This part forms the light-tight walls and the outer body of a disposable 24-well plate; 200,000 are needed a year. Measured from the bench and the plate's centre, its foot follows ANSI/SLAS 1 (127.76 x 85.48 mm), its wells lie on a centred 6 x 4 grid at 18 mm, each holding 2.8 ml or more over at least 1.4 cm² of floor, and its top, 22 mm high at most, takes sealing film and loose lids 123.6 x 81.4 mm inside and 5 mm deep. A clear polystyrene sheet, 109 x 73 x 0.75 mm, is to be sealed below every well without adhesive, its upper face at 2.0 mm; the part also stacks on plate tops up to 124.5 x 82.3 mm, works at -20 to 60 °C, bears a 20 N squeeze on its long sides, and shows by touch which end is column 1.

Sealing to polystyrene without adhesive suggests ultrasonic welding, so the frame is polystyrene too, in black. The volume justifies injection moulding.

Each well is a separate tube, 15.3 mm at the mouth and 18 mm deep to the sheet, which gives 3.1 ml. Thin walls, 0.7 to 1.3 mm, cool faster than a solid block. The tubes stand 1.0 mm apart at their roots, which leaves room for mould steel.

A bead 1.05 mm wide and 0.2 mm high rings each bore and ends flush with it. It is moulded as a 0.6 mm ridge and melted down. A lip round the sheet leaves 0.3 mm of play a side.

Ribs at 12.5 mm pitch back the 1.2 mm skirt against the squeeze. They stop 1 mm above the foot, where they land on the plate below. The shoulder lies 5.5 mm below the rims to clear the lid, and two cut corners mark column 1.

The part in build123d (millimetres):

```python
"""Frame, as welded. It leaves the mould with a pointed ridge, RIDGE_W wide and RIDGE_H high, in place of each bead."""

from math import radians, tan
from build123d import *

LENGTH, WIDTH, CORNER_R = 127.76, 85.48, 3.18
HEIGHT = 20
SHOULDER_Z, SKIRT_DRAFT = 14.5, 3.5
TOP_L, TOP_W, TOP_R, TOP_DRAFT = 123.2, 81, 2, 1
KEY_CUT = 7                                 # two cut corners mark column 1
RIM_W, RIM_H = 0.8, 0.6
DECK_Z = HEIGHT - RIM_H
EDGE_R, RIM_R = 0.2, 0.1
WALL, DRAFT, ROOT_R = 1.2, 0.5, 0.3
COLUMNS, ROWS, PITCH = 6, 4, 18
MOUTH_D, WELL_DEPTH, WELL_DRAFT = 15.3, 18, 1.5
TUBE_D = 16.7                               # leaves 1 of steel between the tubes' roots
WINDOW_Z = HEIGHT - WELL_DEPTH
BASIN_L, BASIN_W, BASIN_R = 109, 73, 1
WEB_ROOT, WEB_Z = 0.85, 19
RIDGE_W, RIDGE_H, BEAD_H = 0.7, 0.6, 0.2
BEAD_W = RIDGE_W * RIDGE_H / 2 / BEAD_H
BEAD = [(-BEAD_W / 2, 0), (-BEAD_W / 2, -BEAD_H), (BEAD_W / 2, -BEAD_H), (BEAD_W / 2, 0)]
WELD_Z = WINDOW_Z + BEAD_H                  # only the beads touch the base, so no flat face stops the weld short
WELD_R = MOUTH_D / 2 - (HEIGHT - WELD_Z) * tan(radians(WELL_DRAFT)) + BEAD_W / 2
FLOOR_Z = WELD_Z + WALL                     # the basin's floor
GRIPS = [(5, 25), (40, 16)]
GRIP_PITCH, GRIP_W, GRIP_DEPTH, GRIP_FOOT = 1, 0.7, 0.3, 0.8
MARK_X, MARK_Y, MARK_DEPTH = 57.5, 38, 0.2
MARKS = {4: [(-MARK_X, n * PITCH) for n in (-1, 0, 1)] + [(MARK_X, n * 35) for n in (-1, 1)],
         2.5: [(n * PITCH, MARK_Y) for n in (-2, 0, 2)] + [(n * PITCH, -MARK_Y) for n in (-2, -1, 1, 2)]}
GAPS_X = [(n - COLUMNS / 2) * PITCH for n in range(1, COLUMNS)]
GAPS_Y = [(n - ROWS / 2) * PITCH for n in range(1, ROWS)]
PAD_D, EDGE_PAD_D, PAD_INSET, PAD_H = 6, 3, 2.75, 0.2
PADS = {PAD_D: [(x, y) for x in GAPS_X for y in GAPS_Y],
        EDGE_PAD_D: [(x, n * (BASIN_W / 2 - PAD_INSET)) for x in GAPS_X for n in (-1, 1)]
        + [(n * (BASIN_L / 2 - PAD_INSET), y) for y in GAPS_Y for n in (-1, 1)]}
BOSS_H, SPOT_D, SPOT_ANGLE = 1, 4, 118
SPOT_DEPTH = SPOT_D / 2 / tan(radians(SPOT_ANGLE / 2))
RIB_ROOT, RIB_PITCH, SIDE_RIBS, END_RIBS = 0.9, 12.5, 9, 5
STACK_DEPTH, STACK_LEAD_IN = 1, 20
BASE_L = BASIN_L
BASE_W = BASIN_W
BASE_R = BASIN_R
BASE_PLAY, EDGE_DRAFT = 0.3, 3


def well_grid():
    return GridLocations(PITCH, PITCH, COLUMNS, ROWS)


def facing_down(z):
    return Plane((0, 0, z), x_dir=(1, 0, 0), z_dir=(0, 0, -1))


def top_outline(inset=0):
    with BuildSketch() as outline:
        Rectangle(TOP_L, TOP_W)
        chamfer(outline.vertices().group_by(Axis.X)[0], KEY_CUT)
        fillet(outline.vertices(), TOP_R)
        if inset:
            offset(amount=-inset)
    return outline.sketch


def pin_faces(pins):
    with BuildSketch() as discs:
        for diameter, places in pins.items():
            with Locations(places):
                Circle(diameter / 2)
    return discs.sketch


def well_bores():
    with BuildPart() as bores:
        with BuildSketch(facing_down(HEIGHT)):
            with well_grid():
                Circle(MOUTH_D / 2)
        extrude(amount=HEIGHT - WELD_Z, taper=WELL_DRAFT)
    return bores.part


def underside():
    # The hollow under the frame
    ledge, ceiling = SHOULDER_Z - WALL, DECK_Z - WALL
    with BuildPart() as hollow:
        with BuildSketch() as opening:
            RectangleRounded(LENGTH - 2 * WALL, WIDTH - 2 * WALL, CORNER_R - WALL)
        extrude(amount=ledge, taper=SKIRT_DRAFT)
        fillet(hollow.edges().group_by(Axis.Z)[-1], ROOT_R)
        with BuildSketch(Plane.XY.offset(ledge)):
            add(top_outline(WALL))
        extrude(amount=ceiling - ledge, taper=TOP_DRAFT)

        # Basin wall, and the ribs that tie it to the skirt
        with BuildSketch(facing_down(ceiling)):
            RectangleRounded(BASIN_L + 2 * WALL, BASIN_W + 2 * WALL, BASIN_R + WALL)
        extrude(amount=ceiling - STACK_DEPTH, taper=DRAFT, mode=Mode.SUBTRACT)
        fillet(hollow.edges().group_by(Axis.Z)[-1], ROOT_R)
        with BuildSketch(facing_down(ceiling)):
            with GridLocations(RIB_PITCH, 0, SIDE_RIBS, 1):
                Rectangle(RIB_ROOT, WIDTH)
        extrude(amount=ceiling, taper=DRAFT, mode=Mode.SUBTRACT)
        with BuildSketch(facing_down(ceiling)):
            with GridLocations(0, RIB_PITCH, 1, END_RIBS):
                Rectangle(LENGTH, RIB_ROOT)
        extrude(amount=ceiling, taper=DRAFT, mode=Mode.SUBTRACT)

        # Stacking notches, which take the largest SBS top (124.5 x 82.3)
        extrude(opening.sketch, amount=STACK_DEPTH, taper=STACK_LEAD_IN)

        # Seat of the base inside its lip
        with BuildSketch(Plane.XY.offset(STACK_DEPTH)):
            RectangleRounded(BASE_L + 2 * BASE_PLAY, BASE_W + 2 * BASE_PLAY, BASE_R + BASE_PLAY)
        extrude(amount=WELD_Z - STACK_DEPTH, taper=EDGE_DRAFT)
    return hollow.part


weld = BEAD

tube_h = HEIGHT - FLOOR_Z
lean = tan(radians(SKIRT_DRAFT))
with BuildPart() as frame:
    # Skirt, upper wall, and the border inside its rim
    with BuildSketch():
        RectangleRounded(LENGTH, WIDTH, CORNER_R)
    extrude(amount=SHOULDER_Z, taper=SKIRT_DRAFT)
    with BuildSketch(Plane.XY.offset(SHOULDER_Z)):
        add(top_outline())
    extrude(amount=HEIGHT - SHOULDER_Z, taper=TOP_DRAFT)
    with BuildSketch(facing_down(HEIGHT)):
        add(top_outline(RIM_W))
    extrude(amount=RIM_H, taper=EDGE_DRAFT, mode=Mode.SUBTRACT)

    # Basin, tubes and webs
    with BuildSketch(facing_down(DECK_Z)):
        RectangleRounded(BASIN_L, BASIN_W, BASIN_R)
    extrude(amount=DECK_Z - FLOOR_Z, taper=DRAFT, mode=Mode.SUBTRACT)
    shoulder, border = frame.faces().filter_by(Plane.XY).sort_by(Axis.Z)[2:4]
    fillet(shoulder.outer_wire().edges() + border.inner_wires()[0].edges(), EDGE_R)
    with BuildSketch(Plane.XY.offset(FLOOR_Z)):
        with well_grid():
            Circle(TUBE_D / 2 + tube_h * tan(radians(DRAFT)))
    extrude(amount=tube_h, taper=DRAFT)
    fillet(frame.faces().filter_by(Plane.XY).sort_by(Axis.Z)[1].edges(), ROOT_R)
    with BuildSketch(Plane.XY.offset(FLOOR_Z)):
        with GridLocations(PITCH, 0, COLUMNS, 1):
            Rectangle(WEB_ROOT, BASIN_W + WALL)
    extrude(amount=WEB_Z - FLOOR_Z, taper=DRAFT)
    with BuildSketch(Plane.XY.offset(FLOOR_Z)):
        with GridLocations(0, PITCH, 1, ROWS):
            Rectangle(BASIN_L + WALL, WEB_ROOT)
    extrude(amount=WEB_Z - FLOOR_Z, taper=DRAFT)
    add(well_bores(), mode=Mode.SUBTRACT)
    fillet(frame.edges().group_by(Axis.Z)[-1], RIM_R)

    # Hollow underside and weld rings
    add(underside(), mode=Mode.SUBTRACT)
    with BuildSketch(Plane.XZ):
        with Locations((WELD_R, WELD_Z)):
            Polygon(*weld, align=None)
    ring = revolve(axis=Axis.Z, mode=Mode.PRIVATE)
    with well_grid():
        add(ring)

    # Grip grooves run up the skirt and leave its foot unbroken
    with BuildSketch(Plane.XY.offset(GRIP_FOOT)):
        for start, count in GRIPS:
            middle = start + count * GRIP_PITCH / 2
            with Locations([(x, GRIP_FOOT * lean - WIDTH / 2) for x in (-middle, middle)]):
                with GridLocations(GRIP_PITCH, 0, count, 1):
                    Polygon((-GRIP_W, -GRIP_DEPTH), (GRIP_W, -GRIP_DEPTH), (0, GRIP_DEPTH), align=None)
    grooves = extrude(amount=SHOULDER_Z, dir=(0, lean, 1), mode=Mode.SUBTRACT)
    mirror(grooves, Plane.XZ, mode=Mode.SUBTRACT)  # far side

    # Ejector marks and pads
    with BuildSketch(Plane.XY.offset(DECK_Z)):
        add(pin_faces(MARKS))
    extrude(amount=-MARK_DEPTH, mode=Mode.SUBTRACT)
    with BuildSketch(Plane.XY.offset(FLOOR_Z)):
        add(pin_faces(PADS))
    extrude(amount=PAD_H)

    # Gate boss and the sprue's spot
    with BuildSketch(Plane.XY.offset(FLOOR_Z)):
        Circle(PAD_D / 2)
    extrude(amount=BOSS_H)
    with Locations((0, 0, WELD_Z + SPOT_DEPTH / 2)):
        Cone(SPOT_D / 2, 0, SPOT_DEPTH, mode=Mode.SUBTRACT)

result = frame.part
```
